Four of these cross members go into every robot station, 200 a year, each between two upright posts whose faces are 690 mm apart. The posts are slotted: the slot is 8.2 mm wide behind a 2.2 mm lip, with room for a 14 mm screw head inside. In two positions a second rail, 60 mm high, butts against the member at mid-length. Its two M8 end screws lie 15 mm above and below mid-height, with their heads caught in the member's side, and a 5 mm hexagon key has to reach them from the far side. In the other two positions the member carries one edge of a robot arm's mounting plate through two M6 screws 280 mm apart, with up to about 400 N downward. Users will want to attach more things later.

Users' additions and the M6 fixings both call for slots, so this is stock 30 × 60 mm slotted profile in 6063-T6, sawn to 690 mm. It stands with its 60 mm side upright, since bending stiffness under the arm's load rises steeply with height.

The profile's two cores are 6.8 mm across, the tapping size for M8. Both are tapped 22 mm deep at each end. An M8 × 20 screw loses 2.2 mm to the post's lip and has 17.8 mm left in the thread. Two screws per end also stop the rail from twisting.

At mid-length, two 6.5 mm holes cross the 30 mm width, 15 mm either side of the centre line. They let the 5 mm key through to the butting rail's screws. All four rails are drilled alike, so there is one part to stock, although only some positions use the holes.

The model, in CadQuery:

```python
"""Side rail."""

import cadquery as cq

PROFILE, SLOT_W, SLOT_LIP, SLOT_ROOM, SLOT_DEPTH, CORE_D = 30, 8.2, 2.2, 16.5, 9, 6.8  # 30 series, slot 8
CART_W = 750
SIDE_RAIL = CART_W - 2 * PROFILE
TAP_D, TAP_DEPTH = 8, 22  # ends tapped M8; threads at their major diameter
KEY_WAY_D = 6.5


def profile_section():
    """Outline, cores and void of slotted profile 30 wide and two cells high."""
    h, slot = PROFILE / 2, [(0, SLOT_W / 2), (SLOT_LIP, SLOT_W / 2), (SLOT_LIP, SLOT_ROOM / 2), (4.8, SLOT_ROOM / 2), (SLOT_DEPTH, 4)]
    side = [(h, 1 - h), *[(h - d, -w) for d, w in slot], *[(h - d, w) for d, w in slot[::-1]], (h, h - 1)]
    cores = [-h, h]
    right = [(y, z + c) for c in cores for y, z in side if abs(z + c) > 1]
    half = right + [(-z, y + h) for y, z in side]
    void = [(12.8, -4.6), (12.8, 4.6), (9, 4.6), (3.5, 9.5), (-3.5, 9.5), (-9, 4.6)]
    return half + [(-y, -z) for y, z in half], cores, void + [(-y, -z) for y, z in void]


rim, cores, void = profile_section()
core_spots = [(0, z) for z in cores]

piece = (
    cq.Workplane("YZ")
    .polyline(rim).close()
    .pushPoints(core_spots).circle(CORE_D / 2)
    .polyline(void).close()
    .extrude(SIDE_RAIL / 2, both=True)
)

# cross holes
key_ways = cq.Workplane("XZ").pushPoints(core_spots).circle(KEY_WAY_D / 2).extrude(PROFILE / 2, both=True)

# tapped ends
taps = cq.Workplane("YZ").workplane(offset=-SIDE_RAIL / 2).pushPoints(core_spots).circle(TAP_D / 2).extrude(TAP_DEPTH)

result = piece.cut(key_ways).cut(taps).cut(taps.mirror("YZ"))
```
